This part closes the motor end of a small tracked robot, ties its side walls together and holds the two motor sockets. Datum: x from the middle, y along the robot from its middle wheel, z from the floor.

- Side walls: inner faces at x ±60, ending at y 83; one M3 hole in each at y 77.5, z 63.
- A bracket from the deck presents a face at y 88, with M3 holes at x ±8.5, z 100. Lifting the robot puts 32 N through it.
- Motors reach back to y 56.5.
- Two snap-in sockets for a 2 mm panel, opening 11 × 7.3 mm, one behind each motor. Plugs go in from above with up to 30 N; housing and leads need 16 mm below the panel.
- Keep above z 40.
- 1,000 a year.

The sockets must face up while the plate stands upright, so each needs a level shelf. I fold both shelves out of the plate's own lower edge instead of adding brackets: one laser-cut blank of 2 mm 5052-H32, with two ears and two shelves bent at 2 mm radius.

The web lies from y 86 to 88, just clear of the side walls. Its ears reach forward inside the walls to the screws at y 77.5. The shelves have their undersides at z 60 and hold the sockets at x ±38, y 76.

A 30 N push acts 12 mm from the web's outer face. That is 360 N mm on an 18 mm wide shelf, or 30 MPa, which it takes without sagging. Slits beside each shelf let it fold without tearing the web. The foot between the shelves ends at z 44. One large window across the middle takes out weight.

The model, in build123d:

```python
"""Far plate, modelled lying on its outer face: x is the robot's x, y is the height above the floor, and z runs from the robot's y 88 toward its middle."""

from build123d import *

SHEET = 2
BEND_R = 2
BEND_OUT = BEND_R + SHEET
M3_CLEAR = 3.4
INNER_X = 60
EAR_R, EAR_SETBACK = 3, 1.5
FAR_Y = 86
FAR_TOP, FAR_STEP = 106, 1
FAR_FOOT = 44
FAR_EAR_Z, FAR_EAR_REACH, FAR_SCREW_Y = (55, 71), 15, 77.5  # ears that tie the side plates behind the motors
FAR_EAR_SCREW = (FAR_SCREW_Y, sum(FAR_EAR_Z) / 2)
FAR_STEPS = [(0, 36), (31, 9), (48, 10)]  # x, width
FAR_WINDOW = [(6, 62, 1), (6, 57, 1), (12, 57, 1), (25.5, 74.5, 3), (51.5, 84, 6), (51.5, 96.5, 5), (22.5, 96.5, 2), (10.5, 90.5, 2), (5, 90.5, 1), (2.7, 83, 0.5)]
FAR_HOLES = [(6, 50, M3_CLEAR), (14, 52, 7.5)]  # x, z, diameter
SHELF_X, SHELF_Z, SHELF_REACH = (29, 47), 60, 19  # a tab behind each motor holds its socket, mouth up; z is its underside
SOCKET_X, SOCKET_Y, SOCKET_CUTOUT = sum(SHELF_X) / 2, 76, (11, 7.3)  # for a two-pole snap-in housing of the Micro-Fit 3.0 kind
BRACKET_SCREW_X = 8.5
BRACKET_SCREW_Z = 100


def outline(corners):
    """A polygon whose corners (u, v, radius) are rounded."""
    with BuildSketch() as shape:
        Polygon(*[corner[:2] for corner in corners], align=None)
        for u, v, radius in corners:
            if radius:
                fillet(shape.vertices().sort_by_distance((u, v, 0))[0], radius)
    return shape.sketch


def both_halves(half):
    return [*half, *((-u, v, radius) for u, v, radius in reversed(half))]


def both_sides(*places):
    return [(side * u, v) for u, v in places for side in (-1, 1)]


def bend_section(u, v):
    """The quarter ring of a bend about the origin, on the side that the signs u and v give."""
    with BuildSketch() as ring:
        Circle(BEND_OUT)
        Circle(BEND_R, mode=Mode.SUBTRACT)
        with Locations((u * BEND_OUT / 2, v * BEND_OUT / 2)):
            Rectangle(BEND_OUT, BEND_OUT, mode=Mode.INTERSECT)
    return ring.sketch


def ear_sketch(span, root, top, holes=()):
    """A flange from the end of its bend to its rounded top."""
    with BuildSketch() as ear:
        add(outline([(span[0], root, 0), (span[1], root, 0), (span[1], top, EAR_R), (span[0], top, EAR_R)]))
        if holes:
            with Locations(*holes):
                Circle(M3_CLEAR / 2, mode=Mode.SUBTRACT)
    return ear.sketch


def far_sketch():
    (low, high), edge = FAR_EAR_Z, INNER_X - BEND_OUT
    relief, (inner, outer), root = edge - EAR_SETBACK, SHELF_X, SHELF_Z + BEND_OUT
    slit = root + EAR_SETBACK
    with BuildSketch() as plate:
        add(outline(both_halves([(inner - SHEET, FAR_FOOT, 5), (inner - SHEET, slit, 0.9), (inner, slit, 0.9), (inner, root, 0),
                                 (outer, root, 0), (outer, slit, 0.9), (outer + SHEET, slit, 0.9), (outer + SHEET, low - 4, 2),
                                 (relief, low - 4, 2), (relief, low, 1), (edge, low, 0), (edge, high, 0), (relief, high, 0.9), (relief, high + SHEET, 0.9),
                                 (INNER_X, high + SHEET, 2), (INNER_X, FAR_TOP, 2)])))
        for x, width in FAR_STEPS:
            with Locations(*both_sides((x, FAR_TOP))):
                RectangleRounded(width, 2 * FAR_STEP, 0.5)
        add(outline(both_halves(FAR_WINDOW)), mode=Mode.SUBTRACT)
        for x, z, diameter in [*FAR_HOLES, (BRACKET_SCREW_X, BRACKET_SCREW_Z, M3_CLEAR)]:
            with Locations(*both_sides((x, z))):
                Circle(diameter / 2, mode=Mode.SUBTRACT)
    return plate.sketch


def far_ear_sketch():
    return ear_sketch(FAR_EAR_Z, BEND_OUT, FAR_EAR_REACH, [(FAR_EAR_SCREW[1], FAR_Y + SHEET - FAR_SCREW_Y)])


def shelf_sketch():
    with BuildSketch() as shelf:
        add(ear_sketch(SHELF_X, BEND_OUT, SHELF_REACH))
        with Locations((SOCKET_X, FAR_Y + SHEET - SOCKET_Y)):
            RectangleRounded(*SOCKET_CUTOUT, 0.4, mode=Mode.SUBTRACT)
    return shelf.sketch


def channel(web, ear, span, underside, drilled=()):
    """A cross member whose two ears are bent up against the side plates."""
    with BuildPart() as member:
        with BuildSketch(Plane.XZ.offset(-span[1])):
            with Locations((INNER_X - BEND_OUT, underside + BEND_OUT)):
                add(bend_section(1, -1))
        extrude(amount=span[1] - span[0], dir=(0, -1, 0))
        with BuildSketch(Plane.YZ.offset(INNER_X)):
            add(ear)
        extrude(amount=SHEET, dir=(-1, 0, 0))
        for place in drilled:
            with Locations(Plane.YZ.offset(INNER_X) * Pos(*place)):
                Hole(M3_CLEAR / 2, SHEET)
        mirror(about=Plane.YZ)
        with BuildSketch(Plane.XY.offset(underside)):
            add(web)
        extrude(amount=SHEET, dir=(0, 0, 1))
    return member.part


with BuildPart() as shelves:
    with BuildSketch(Plane.YZ.offset(SHELF_X[0])):
        with Locations((SHELF_Z + BEND_OUT, BEND_OUT)):
            add(bend_section(-1, -1))
    extrude(amount=SHELF_X[1] - SHELF_X[0], dir=(1, 0, 0))
    with BuildSketch(Plane.XZ.offset(-SHELF_Z)):
        add(shelf_sketch())
    extrude(amount=SHEET, dir=(0, 1, 0))
    mirror(about=Plane.YZ)
with BuildPart() as plate:
    add(channel(far_sketch(), far_ear_sketch(), FAR_EAR_Z, 0))
    add(shelves.part)

result = plate.part
```
